A forklift's motor controller needs a block that carries battery-minus current and passes its devices' heat to a cooled plate. Millimetres from its front left corner (x, y); depths from the top.
- Two diodes with 3/4-16 UNF studs, 20 long: (24, 43.5), (77, 25)
- Disc diode, 25 pole, on a 3 mm pin 8.5 deep: (64, 149); seat flat within 0.025. M10 bolts at (64, 108) and (64, 190) clamp it with 8 kN, reaching 19.5 deep
- M6 studs, 10 deep: (11.5, 12), (40, 12.5), (55.5, 72), (8, 94), (8, 166)
- Earthed M6 bolts in insulating bushes, spigot 11.2: (89.5, 72.5), (12.5, 193.5)
- Snubber's M4 screw in the rear face: x 84, 11 down
- Below: 0.5 insulating sheet, 1.5 W/mK, with 6.6 bolt holes
- 450 A for 10 s; 150 W; air 50 °C
- At most 2 kg, 104 x 210 x 25
- 1,500 a year

One piece of metal serves as conductor, heat spreader and clamp base, so the devices sit directly on it. It is 6061-T6 aluminium: 102 x 206 x 22 mm is 0.46 litre, or 1.25 kg. Copper would weigh 4.1 kg and break the limit.

The diodes' 20 mm studs set the thickness, as they end 2 mm above the insulating sheet. Beside a diode's hole, 83 x 22 = 1,826 mm² still carries 450 A at 0.25 A/mm². Over the block's 0.021 m², the sheet costs 0.0005 / (1.5 x 0.021) x 150 = 2.4 K.

The M6 holes are blind, threaded for 14 mm and drilled to 18, which leaves the underside whole there. The two bush holes are 11.5 mm, countersunk to 15 mm below. That lengthens the path along the sheet, from live metal to the edge of its bolt hole, from 2.45 to 4.2 mm.

The block is sawn from flat bar, then faced, drilled and tapped, because the disc's seat has to be machined flat in any case.

The model, in OpenSCAD:

```openscad
// Diode block.

$fn = 96;
eps = 0.01;

// threads: diameter, pitch, drill
M4 = [4, 0.7, 3.3];
M6 = [6, 1, 5];
M10 = [10, 1.5, 8.5];
UNF_3_4 = [19.05, 25.4 / 16, 17.5];
THREAD_DEPTH = 14;  // blind holes
DRILL_DEPTH = 18;
PLATE_W = 262;
BLOCK_W = 102;
BLOCK_L = 206;
BLOCK_T = 22;
BLOCK_X = 14;
BLOCK_Y = (PLATE_W - BLOCK_L) / 2;
BUSH_D = 25;
BUSH_HOLE = 11.5;
BUSH_RELIEF = 15;
BUSH_AT = [
    [BLOCK_X + BLOCK_W - BUSH_D / 2, 100.5],
    [BLOCK_X + BUSH_D / 2, BLOCK_Y + BLOCK_L - BUSH_D / 2]
];
PIN_D = 3;
PIN_L = 10;
PIN_OUT = 1.5;
SINK_W = 76;
SINK_L = 114;
STACK_AT = [BLOCK_X + BLOCK_W - SINK_W / 2, BLOCK_Y + BLOCK_L - SINK_L / 2];
CLAMP_PITCH = 82;
CLAMP_Y = [-CLAMP_PITCH / 2, CLAMP_PITCH / 2];
CLAMP_AT = [for (dy = CLAMP_Y) STACK_AT + [0, dy]];
SNUBBER_X = 20;
DIODE_AT = [[38, 71.5], [91, 53]];
PLUG_POST_AT = [[54, 40.5], [69.5, 100]];
RETURN_AT = [25.5, 40];  // battery minus
SHUNT_PITCH = 72;
SHUNT_AT = [22, 158];
SPACER_AT = SHUNT_AT - [0, SHUNT_PITCH / 2];
SHUNT_POST_AT = SHUNT_AT + [0, SHUNT_PITCH / 2];

BLOCK_REAR_HOLE = [BLOCK_W - SINK_W / 2 + SNUBBER_X, BLOCK_L, BLOCK_T / 2];

// Places children at plate positions, seen from the block's front left corner.
module own(points, z = 0) {
    for (p = points)
        translate([p[0] - BLOCK_X, p[1] - BLOCK_Y, z])
            children();
}

module through_hole(d) {
    translate([0, 0, -eps])
        cylinder(h = BLOCK_T + 2 * eps, d = d);
}

// Blind thread, down from z = 0.
module blind_thread(thread) {
    translate([0, 0, -DRILL_DEPTH])
        cylinder(h = DRILL_DEPTH + eps, d = thread[2]);
    translate([0, 0, -THREAD_DEPTH])
        cylinder(h = THREAD_DEPTH + eps, d = thread[0]);
}

// Through hole with a 90 degree countersink at the bottom.
module bush_hole() {
    through_hole(BUSH_HOLE);
    translate([0, 0, -eps])
        cylinder(h = BUSH_RELIEF / 2 + eps, r1 = BUSH_RELIEF / 2 + eps, r2 = 0);
}

module block() {
    difference() {
        cube([BLOCK_W, BLOCK_L, BLOCK_T]);

        own(BUSH_AT) bush_hole();

        own([STACK_AT], BLOCK_T - (PIN_L - PIN_OUT))
            cylinder(h = PIN_L - PIN_OUT + eps, d = PIN_D);

        own(DIODE_AT) through_hole(UNF_3_4[0]);
        own(CLAMP_AT) through_hole(M10[0]);

        own([each PLUG_POST_AT, RETURN_AT, SPACER_AT, SHUNT_POST_AT], BLOCK_T)
            blind_thread(M6);

        translate(BLOCK_REAR_HOLE)
            rotate([-90, 0, 0])
                blind_thread(M4);
    }
}

block();
```
